- Protects the strain gauges of a force sensor and carries its cable socket. It must add no load path between the sensor's two flanges.
- Datum: centre of the sensor's lower face, z up.
- Lower flange: 74.4 mm seat above a 76 mm shoulder at z = 3.5. Three M3 countersunk screws at z = 8, at 15°, 75° and 135°.
- Upper flange: 73.5 mm. Above it a 76 mm part begins at z = 50.
- O-rings: 1.5 mm cord on a 72 mm root at z = 11.5, and 2 mm cord on a 71.2 mm root at z = 43.
- Socket on +x at z = 24, fitted from inside: M12 x 0.5 neck with flats 10.5 mm apart, 16 mm flange with a 12.5 x 1 mm O-ring in its face, 4.1 mm of neck for the wall and a 1.8 mm nut. It must not turn.
- The cable's shield is earthed at the amplifier, and reaches the sensor's body through this part and its screws.
- IP65. Five per year.

To keep load from bypassing the gauges, this tube is fixed at the bottom only. Its 74.5 mm bore fits the lower seat closely and leaves 0.5 mm round the upper flange. It ends at z = 48, 2 mm short of the part above. The same bore squeezes both O-rings by about 17%. Its mouth opens to 75.3 mm, wider than either ring, so it does not cut them on the way in. But both rings then slide over the screw holes, and the upper one also over the inner spot face and the cut-out, where sharp inner edges could nick them: the upper ring stands 0.35 mm proud of the bore wherever it isn't squeezed. So the screw holes are countersunk by 0.5 mm from inside, up to z = 10.2, which is still below the lower ring. The inner spot face is only 0.15 mm deep at its top and bottom, too little for a 0.5 mm round, so its rim runs out into the bore on a 30° ramp. The cut-out's inner edge is rounded by 0.2 mm. That widens it to 12.6 mm, still inside the 13.5 mm circle on which the socket's O-ring seals. The blunt corners that countersinks and ramp leave in the bore are polished before anodising.

It is turned from 6061-T6 tube, 80 mm outside. Two parallel spot faces are milled for the socket, with 1.8 mm of wall between them, which leaves 2.3 mm of neck for the nut. The cut-out is 12.2 mm with flats 10.6 mm apart, so the socket cannot turn while the nut is tightened.

Black anodising insulates, so the spot faces and screw seats stay bare for the cable's shield.

The part in build123d (millimetres):

```python
"""Sleeve."""

import math
from build123d import *

ON_BASE = (Align.CENTER, Align.CENTER, Align.MIN)
HANGING = (Align.CENTER, Align.CENTER, Align.MAX)
LEAD_IN = 0.3
RIM_H = 3.5
SLEEVE_D, SLEEVE_TOP = 80, 48
SLEEVE_BORE, SLEEVE_MOUTH, SLEEVE_MOUTH_H = 74.5, 75.3, 1.2  # the mouth is wider than either seal
SLEEVE_SCREW_ANGLES, SLEEVE_SCREW_Z, SLEEVE_SCREW_L = (15, 75, 135), 8, 8
M3_CLEAR = 3.4
M3_SINK = 7
SOCKET_Z, SPOT_X, SPOT_D = 24, 39.2, 16
BACK_SPOT_X, BACK_SPOT_D = 37.4, 16.5
CUTOUT_D, CUTOUT_FLATS, CUTOUT_R = 12.2, 10.6, 1.5
# The O-rings slide over these inner edges; the blunt corners left in the bore are polished
SCREW_HOLE_EDGE, BACK_SPOT_RAMP, CUTOUT_EDGE_R = 0.5, 30, 0.2
SOCKET_FLANGE_T = 3
SOCKET_END = 6
SOCKET_WALL = SPOT_X - BACK_SPOT_X


def polar(r, angle):
    return r * math.cos(math.radians(angle)), r * math.sin(math.radians(angle))


def sleeve_screws(r):
    """Places at radius r, with z outward."""
    return [Plane((*polar(r, a), SLEEVE_SCREW_Z), z_dir=(*polar(1, a), 0)).location for a in SLEEVE_SCREW_ANGLES]


def turned(profile):
    """The half section (radius, height) of a round piece, to be revolved about z."""
    with BuildSketch(Plane.XZ, mode=Mode.PRIVATE) as half:
        Polygon(*profile, align=None)
    return half.sketch


outer, bore, c = SLEEVE_D / 2, SLEEVE_BORE / 2, LEAD_IN
with BuildPart() as sleeve:
    revolve(turned([(SLEEVE_MOUTH / 2, RIM_H), (outer - c, RIM_H), (outer, RIM_H + c), (outer, SLEEVE_TOP - c), (outer - c, SLEEVE_TOP),
                    (bore + c, SLEEVE_TOP), (bore, SLEEVE_TOP - c), (bore, RIM_H + SLEEVE_MOUTH_H)]), Axis.Z)
    spot = Plane((SPOT_X, 0, SOCKET_Z), x_dir=(0, 1, 0), z_dir=(1, 0, 0))
    with Locations(spot):
        Cylinder(SPOT_D / 2, SOCKET_END, align=ON_BASE, mode=Mode.SUBTRACT)
    with Locations(spot.offset(-SOCKET_WALL)):
        Cone(BACK_SPOT_D / 2 + SOCKET_FLANGE_T / math.tan(math.radians(BACK_SPOT_RAMP)), BACK_SPOT_D / 2, SOCKET_FLANGE_T, align=HANGING, mode=Mode.SUBTRACT)
    with BuildSketch(spot) as cutout:
        Circle(CUTOUT_D / 2)
        Rectangle(SPOT_D, CUTOUT_FLATS, mode=Mode.INTERSECT)
        fillet(cutout.vertices().filter_by(lambda corner: abs(corner.Y) > CUTOUT_R), CUTOUT_R)
    extrude(amount=-SOCKET_WALL, mode=Mode.SUBTRACT)
    fillet(sleeve.edges().filter_by(lambda edge: math.isclose(edge.center().X, BACK_SPOT_X, abs_tol=0.01)
                                    and (edge.center() - spot.origin).length < SPOT_D / 2), CUTOUT_EDGE_R)
    with Locations(*sleeve_screws(outer)):
        CounterSinkHole(M3_CLEAR / 2, M3_SINK / 2, SLEEVE_SCREW_L, 90)
    with Locations(*sleeve_screws(bore)):  # from inside; the cone's mid height lies in the bore
        Cone(M3_CLEAR + 2 * SCREW_HOLE_EDGE, 0, M3_CLEAR + 2 * SCREW_HOLE_EDGE, mode=Mode.SUBTRACT)

result = sleeve.part
```
